A small gear motor swings part of a robot through a toothed pinion that must slip when the part is knocked. This piece sits on the motor's shaft and carries the friction stack. Heights are from the shaft's lower end, up toward the motor.

- Shaft: 3 mm, flat 0.5 mm deep; motor face at 10 mm.
- Pinion: loose, bore 6.1, from -2.4 to 1.85 mm, with a 9.4 mm recess below -1.4 mm. It is gripped on the recess's floor.
- Above it: a 1.6 mm washer, a spring washer 0.5 mm thick when flat, and a 0.7 mm E-clip for a 5 mm groove.
- Slip torque: 0.1 N m.
- A fixed floor lies at -3 mm.
- The shaft ends inside a delicate gearbox, so nothing may be driven on with force.
- 300,000 a year.

The stack closes on itself: a 9 mm head grips the pinion from below, and an E-clip in a groove holds the spring washer from above, so the motor feels none of the clamping force. The shank is 6 mm, a running fit in the pinion.

The groove's height gives the spring washer its travel: from the head to the groove's upper edge is 6.55 mm, and the pinion's 3.25, the washer's 1.6 and the clip's 0.7 leave 1 mm, which is 0.5 mm more than its flat thickness. A groove 0.5 mm lower would press it solid; it couldn't hold the slip torque to 0.1 N m, and a slightly thick washer would keep the clip out. The spring washer must be one that presses with about 76 N at 1 mm height (0.1 N m, at a friction of 0.2 on mean radii of 3.8 mm at the head and 2.75 mm at the clip's groove, where the loose parts above the pinion slip first).

A press fit would send its force through the gearbox. So the shaft's hole is D-shaped with 0.08 mm of play, 6.5 mm deep, and the hub slides on until the shaft meets its floor, which sets the height. At 0.1 N m the flat's edge carries about 42 MPa, easy for steel. Retaining compound fills the play, and a 1.5 mm vent lets the trapped air out.

Under the clip's groove 0.96 mm of wall is left round the hole. The head is 1.2 mm thick and clears the floor by 0.4 mm. Heading forms head and D-hole from wire without chips; then the clip's groove is turned and the vent drilled. Zinc keeps rust off.

The model, in build123d:

```python
"""Clutch hub. Slides onto the N20 motor's D-shaft until that meets its vented floor; the flat drives it, and retaining compound fills the play.
z = 0 is the head's upper face; the shaft's lower end lies at z = 1.4, and the motor is above."""

from math import radians, tan
from build123d import *

SWING_MOTOR_Z = 39
CLUTCH_Z = 27.6
CLUTCH_HUB = (6, (4.5, 1.2), (5, 5.8, 6.55), 7.9)  # diameter, head, groove, length; the groove leaves the spring washer 1 mm of height
N20_SHAFT, N20_FLAT, SWING_REACH = 3, 0.5, 10  # the N20 gear motor's D-shaft: diameter, depth of the flat, length
CLUTCH_BORE, CLUTCH_FLOOR, CLUTCH_LEAD, CLUTCH_VENT = N20_SHAFT + 0.08, SWING_MOTOR_Z - SWING_REACH - CLUTCH_Z, 0.3, 1.5  # the hub's socket for it


class Via(tuple):
    """A point that an arc passes between two corners of an outline."""


def facing_up(wire):
    face = Face(wire)
    return face if face.normal_at().Z > 0 else Face(Wire([e.reversed() for e in wire.order_edges()[::-1]]))


def outline(*points):
    """A flat outline through corners (x, y) or (x, y, radius)."""
    edges, ring = [], [*points, points[0]]
    for k, point in enumerate(points):
        if isinstance(point, Via):
            edges.append(Edge.make_three_point_arc(ring[k - 1][:2], tuple(point), ring[k + 1][:2]))
        elif not isinstance(ring[k + 1], Via):
            edges.append(Edge.make_line(point[:2], ring[k + 1][:2]))
    face = Face(Wire(edges))
    for x, y, radius in (p for p in points if len(p) == 3 and p[2] > 0):
        face = face.fillet_2d(radius, [face.vertices().sort_by_distance((x, y, 0))[0]])
    return facing_up(face.outer_wire())


def oblong(x0, x1, y0, y1, radius=0, grow=0):
    x0, x1, y0, y1, radius = min(x0, x1) - grow, max(x0, x1) + grow, y0 - grow, y1 + grow, radius and radius + grow
    return outline((x0, y0, radius), (x1, y0, radius), (x1, y1, radius), (x0, y1, radius))


def disc(radius, at=(0, 0)):
    return Pos(*at) * Face(Wire.make_circle(radius))


def rise(outlines, z0, z1, draft=0, mode=Mode.ADD, on=Plane.XY):
    """Extrudes outlines from z0 to z1 of a plane; with draft they narrow toward z1."""
    faces = [on.location * Pos(0, 0, z0) * (face if z1 > z0 else -face) for face in (outlines if isinstance(outlines, list) else [outlines])]
    return extrude(faces, amount=abs(z1 - z0), taper=draft, mode=mode)


def sink(outlines, z0, z1, draft=0, on=Plane.XY):
    return rise(outlines, z0, z1, draft, Mode.SUBTRACT, on)


def turned(profile, places=((0, 0),), mode=Mode.ADD):
    """Revolves a profile of (r, z) about an upright axis at each place."""
    solid = revolve(Plane.XZ.location * outline(*profile), Axis.Z, mode=Mode.PRIVATE)
    if mode == Mode.PRIVATE:
        return Pos(*places[0]) * solid
    return add([Pos(*place) * solid for place in places], mode=mode)


def post(places, d, z0, z1, draft=0.6, mode=Mode.ADD):
    """Round posts from z0, of diameter d at their free end z1."""
    return turned([(0, z0), (d / 2 + abs(z1 - z0) * tan(radians(draft)), z0), (d / 2, z1), (0, z1)], places, mode)


def bore(places, d, z0, z1, draft=0):
    return post(places, d, z0, z1, draft, Mode.SUBTRACT)


def headed_pin(d, head, groove, length):
    """A pin with a groove for an E-clip to DIN 6799; its head lies below z = 0."""
    (head_r, high), (root, start, end), r = head, groove, d / 2
    with BuildPart() as pin:
        turned([(0, -high), (head_r, -high, 0.4), (head_r, 0), (r, 0), (r, start), (root / 2, start), (root / 2, end), (r, end), (r, length - 0.4), (r - 0.4, length), (0, length)])
    return pin.part


def clutch_socket():
    r = CLUTCH_BORE / 2
    return disc(r) & oblong(-2, 2, -2, r - N20_FLAT)


def clutch_mouth():
    """The socket's lead-in as (r, z), deep enough to take in the flat."""
    r, top = CLUTCH_BORE / 2, CLUTCH_HUB[3]
    foot = top - CLUTCH_LEAD - N20_FLAT - 0.1
    return [(r + CLUTCH_LEAD, top), (r + CLUTCH_LEAD - (top - foot), foot), (0, foot)]


with BuildPart() as hub:
    add(headed_pin(*CLUTCH_HUB))
    sink(clutch_socket(), CLUTCH_HUB[3], CLUTCH_FLOOR)
    turned([(0, CLUTCH_HUB[3]), *clutch_mouth()], mode=Mode.SUBTRACT)
    bore([(0, 0)], CLUTCH_VENT, -CLUTCH_HUB[1][1], CLUTCH_FLOOR)

result = hub.part
```
